Each screw jack of a rack-lifting vehicle stands on a small steel table. Two upright supports, one on either side, hold the table's top above the vehicle's bed. Design that support.

- The bed is flat steel. The underside of the top is 94.1 mm above it.
- The top is 147 mm long in the direction of the support, and reaches 135 mm to each side of the jack's axis. The supports' inner faces are 116 mm from that axis.
- The jack presses down with up to 11 kN. Assume that one support may have to take it all.
- Braking on a ramp pushes the top sideways with 1.2 kN, square to the supports and shared by the two.
- Make 480 a year, for indoor use.

A flat rectangle is enough here: 124 × 94.1 mm, laser-cut from 9.53 mm S235 and welded along its top and bottom edges.

The downward load hardly matters. Even with all 11 kN on one leg, the stress is 11,000 / (124 × 9.53) = 9 MPa.

The sideways push sets the thickness. Taken as a cantilever, each leg sees 600 N × 94 mm = 56 N m. Its section modulus is 124 × 9.53² / 6 = 1,877 mm³, which gives 30 MPa. That leaves plenty for the welds and keeps the jack steady.

The leg is 11.5 mm shorter than the top at each end, and its outer face lies 9.5 mm inside the top's edge. Both ledges leave room for a fillet weld. With no holes or bends, the piece can be fitted any way round.

CAD program (build123d, mm):

```python
"""Stool leg, drawn lying flat: X is its length, Y its height once upright, and the origin is the middle of its inner face."""

from build123d import *

T_DECK = 9.53
T_PLATE = 15.88
STOOL_H = 110
LEG_L = 124


def block(w, h, z0, z1, spots=((0, 0),), r=0, on=Plane.XY, mode=Mode.ADD):
    """Rectangular pads on the open part, from z0 to z1 along the normal of on."""
    with BuildSketch(on.offset(z0)) as shape:
        with Locations(*spots):
            RectangleRounded(w, h, r) if r else Rectangle(w, h)
    extrude(shape.sketch, z1 - z0, dir=on.z_dir, mode=mode)


w = LEG_L
h = STOOL_H - T_PLATE
t = T_DECK
r = 0

with BuildPart() as piece:
    block(w, h, 0, t, r=r)

result = piece.part
```
